- Lower nose cover of a camera drone; 3,000 a year, outdoors, dry.
- Datum: the gimbal's pan axis at the frame plate's underside; y aft, z up.
- M3 nuts in the plate at (±49, 11) and (±23, -52).
- Pan drum, 46 across, hangs down through the cover. Its 59 flange lies at z -21 to -17 and must not be able to drop through.
- The cover must come off downward and forward with the gimbal in place.
- Upper cover: meets this one at z 20, ahead of y -79. Half outline (30, -116), (48, -105), (58.5, -72), (59.5, -44), corners 14.
- Nose panel: two 28 barrels at x ±38 and a 27 high band between, centred at z 20, back at y -97. This cover borders the lower half.
- Range sensor at y -87 looks forward, 58 degrees below level, through a 26 x 15 opening (in plan). It is glued to a pane, whose rim is bonded to the inside of this cover.
- Room: z -45 at the lowest; y 50 at the rear, but y 23 beyond x ±50, where the legs' brackets begin.
- Carries only itself, the pane and the sensor.

Nothing pulls on this cover, so it can be a thin shell: PC-ABS, 1.6 mm (1.4 mm where the floor slants up to the sides), injection moulded, with 3 degrees of draft on the sides.

The drum decides the shape. A 52 mm slot leaves 3 mm round it for the gimbal to swing, and runs out through the open back, so the cover drops and slides forward without touching the gimbal. The 59 mm flange is wider than the slot and stays above it.

The floor is flat at z -34 and slopes up to the nose at 32 degrees, which sets it square to the sensor's view. Behind y -79 the walls stop at the plate.

Four 9 mm bosses reach up to the plate. Their screws sit in wells open from below, with 3 mm of plastic under each head, so short screws do. The cavity forms the wells. The nose opening has leaning edges, so the two halves of the mould can shut on each other there.

The part in CadQuery (millimetres):

```python
"""Chin, in the aircraft's coordinates: the brief's datum lies at (0, -146, 209.79)."""

import math
import cadquery as cq

Z = cq.Vector(0, 0, 1)
SIDES = (1, -1)
M3_CLEAR = 3.4
SHEET, WALL = 1.21, 1.6
CORNER_R = 0.8
SHUT_OFF = math.tan(math.radians(3.5))  # the lean of an opening's edge, where a mould's halves shut on each other
ARM_Z = 230
CLAMP_H = 19
FLOOR_TOP = ARM_Z - CLAMP_H
FLOOR_UNDER = FLOOR_TOP - SHEET
CHIN_SCREWS = [(s * x, y) for x, y in ((49, -135), (23, -198)) for s in SIDES]
NOSE_PLAN = [(30, -262), (48, -251), (58.5, -218), (59.5, -190)]
KEEL = [(-275, 227), (-192, 176), (-80, 176)]
CREASE_X = 28
KEEL_SLOPE = 0.55
CHIN_DRAFT = 3
SKIRT_END = -225
CHIN_END, CHIN_SLOT = -126, 52
CHIN_WINDOW_Y, CHIN_WINDOW = -233, (26, 15)
SCREW_SEAT = 3
EYE_X = 38
EYE_D = 28
NOSE_BACK = -243
NOSE_H = 27
GIMBAL = (0, -146, 97)


def both(half):
    """A closed outline from its right half, given from the front to the back."""
    return list(half) + [(-x, y) for x, y in reversed(half)]


def inset(points, by):
    """The outline (anticlockwise) with each side moved inward."""
    moved = []
    for before, at, after in zip(points[-1:] + points[:-1], points, points[1:] + points[:1]):
        n, m = (Z.cross((cq.Vector(*b) - cq.Vector(*a)).normalized()) for a, b in ((before, at), (at, after)))
        moved.append((cq.Vector(*at) + (n + m) * (by / (1 + n.dot(m)))).toTuple()[:2])
    return moved


def across(points):
    """A side profile (y, z) extruded over the whole width."""
    return cq.Workplane("YZ").polyline(points).close().extrude(100, both=True)


def rods(points, z, d, length, draft=0.0):
    """Round bosses or holes from z downward, narrowing by their draft."""
    end = d / 2 - length * math.tan(math.radians(draft))
    solids = []
    for x, y in points:
        at, way = cq.Vector(x, y, z), cq.Vector(0, 0, -1)
        if draft:
            solids.append(cq.Solid.makeCone(d / 2, end, length, at, way))
        else:
            solids.append(cq.Solid.makeCylinder(d / 2, length, at, way))
    return cq.Workplane(obj=cq.Compound.makeCompound(solids))


def faceted(profile, slope):
    """A side profile drawn across the flat middle, then down (or up) the facet at each side."""
    middle = cq.Solid.extrudeLinear(profile.translate(cq.Vector(-CREASE_X, 0, 0)), cq.Vector(2 * CREASE_X, 0, 0))
    solid = cq.Workplane(obj=middle)
    for s in SIDES:
        edge = profile.translate(cq.Vector(s * CREASE_X, 0, 0))
        solid = solid.union(cq.Solid.extrudeLinear(edge, cq.Vector(s * 50, 0, slope * 50)))
    return solid


def nose_notch():
    """The opening for the nose panel, half in the upper cover and half in the chin."""
    back, reach = NOSE_BACK + 0.1, EYE_D / 2 + 0.5
    lean = across([
        (back - 60, ARM_Z - reach),
        (back, ARM_Z - reach),
        (back + reach * SHUT_OFF, ARM_Z),
        (back, ARM_Z + reach),
        (back - 60, ARM_Z + reach),
    ])
    return (
        cq.Workplane("XZ", origin=(0, back + 2, ARM_Z))
        .rect(2 * EYE_X, NOSE_H + 0.3)
        .extrude(60)
        .pushPoints([(s * EYE_X, 0) for s in SIDES])
        .circle(EYE_D / 2 + 0.15)
        .extrude(60)
        .intersect(lean)
    )


def arm_relief(z, way):
    """What the upper cover (way -1) or the chin (way 1) leaves open for the frame and the arms."""
    return across([(SKIRT_END - 30 * SHUT_OFF, z + way * 30), (SKIRT_END, z), (200, z), (200, z + way * 30)])


def keel(wall=0.0):
    points = inset(KEEL + [(KEEL[-1][0], 270), (KEEL[0][0], 270)], wall)
    profile = cq.Face.makeFromWires(cq.Wire.makePolygon([cq.Vector(0, y, z) for y, z in points], close=True))
    bend = min(profile.Vertices(), key=lambda v: (v.Center() - cq.Vector(0, *KEEL[1])).Length)
    return faceted(profile.fillet2D(30 - wall, [bend]), KEEL_SLOPE)


def chin_skin(wall=0.0):
    over = 1 if wall else 0
    plan = inset(both(NOSE_PLAN + [(NOSE_PLAN[-1][0], CHIN_END + 30)]), wall - over * math.tan(math.radians(CHIN_DRAFT)))
    skin = (
        cq.Workplane(cq.Plane(origin=(0, 0, ARM_Z + over), xDir=(-1, 0, 0), normal=(0, 0, -1)))
        .placeSketch(cq.Sketch().polygon(plan + plan[:1]).vertices().fillet(14 - wall))
        .extrude(60, taper=CHIN_DRAFT)
        .intersect(keel(wall))
    )
    if wall:
        skin = skin.faces().filter(lambda face: face.normalAt().z < -0.5).edges().fillet(CORNER_R)
    return skin


def screw_wells(points):
    """The wells, open below, in which the screws sit."""
    return rods(points, FLOOR_UNDER - SCREW_SEAT, 6.2, 50, -0.6)


def chin_opening():
    return cq.Workplane(origin=(0, CHIN_WINDOW_Y, 190)).rect(*CHIN_WINDOW).extrude(25).edges("|Z").fillet(5)


def make_chin():
    """Open at the back and slotted for the pan drum, so that it comes off with the gimbal in place; the drum's flange can't fall through the slot."""
    end = across([(CHIN_END - 2, 170), (0, 170), (0, ARM_Z), (CHIN_END + 1, ARM_Z)])
    bosses = rods(CHIN_SCREWS, FLOOR_UNDER, 9, 35, -0.6).intersect(keel(WALL / 2))
    slot = (
        cq.Workplane(origin=(0, CHIN_END, 170))
        .slot2D(2 * (CHIN_END - GIMBAL[1]) + CHIN_SLOT, CHIN_SLOT, 90)
        .extrude(12)
    )
    return (
        chin_skin()
        .cut(chin_skin(WALL))
        .cut(arm_relief(FLOOR_UNDER, 1))
        .cut(nose_notch())
        .cut(chin_opening())
        .cut(end)
        .cut(slot)
        .union(bosses)
        .cut(screw_wells(CHIN_SCREWS))
        .cut(rods(CHIN_SCREWS, FLOOR_UNDER, M3_CLEAR, 4))
    )


result = make_chin()
```
